Steel channels clamp a transformer's core. Rods pull on their flanges, which would bend on their own. Design the stiffener that goes inside the channel beside each rod.

- Channel: 100 high, flanges 50 wide, 6 thick throughout. Datum: back x = 0, mid-height z = 0.
- The rod passes through one flange at x = 25 and pulls with 20 kN. The stiffener's middle is 27.5 along from the rod's axis.
- The rod's springs are 34 across; keep 5 clear of them.
- A glass-tape band may run across the flange edges at x = 50, so nothing may stand out there.
- Hot oil, no water.
- 8000 a year.

The flange alone is a 6 mm shelf with 20 kN hung 19 mm out from the web. A plate from flange to flange, welded in, turns that into bending on edge.

It is 6 mm S235 like the channel, laser-cut to 40 x 88, and painted after welding. The height fills the space between the flanges. The front edge ends at x = 46, 4 inside the flange edges, so a band passes freely. At 6 thick it stays 7.5 from the springs.

Both corners at the web are cut off by 10, to clear the channel's inner corners and the welds there. That leaves 68 on the web, which is the weakest section. If one rib takes the whole rod, 20 kN x 19 mm on 4620 mm³ gives 82 MPa, and shear is 49 MPa.

The model, in FreeCAD:

```python
"""Clamp rib. Welded into the channel, from flange to flange."""

import FreeCAD as App
import Part
from FreeCAD import Vector

SNIPE = 10  # a rib's corner is cut off to clear a fold or a weld
CLAMP_H = 100
CLAMP_T = 6
CLAMP_RIB_W = 40

h, edge = CLAMP_H / 2 - CLAMP_T, CLAMP_T + CLAMP_RIB_W
half = [(CLAMP_T, SNIPE - h), (CLAMP_T + SNIPE, -h), (edge, -h)]
points = half + [(x, -z) for x, z in reversed(half)]
outline = Part.makePolygon([Vector(x, -CLAMP_T / 2, z) for x, z in points + points[:1]])

result = Part.Face(outline).extrude(Vector(0, CLAMP_T, 0))
Part.show(result)
```
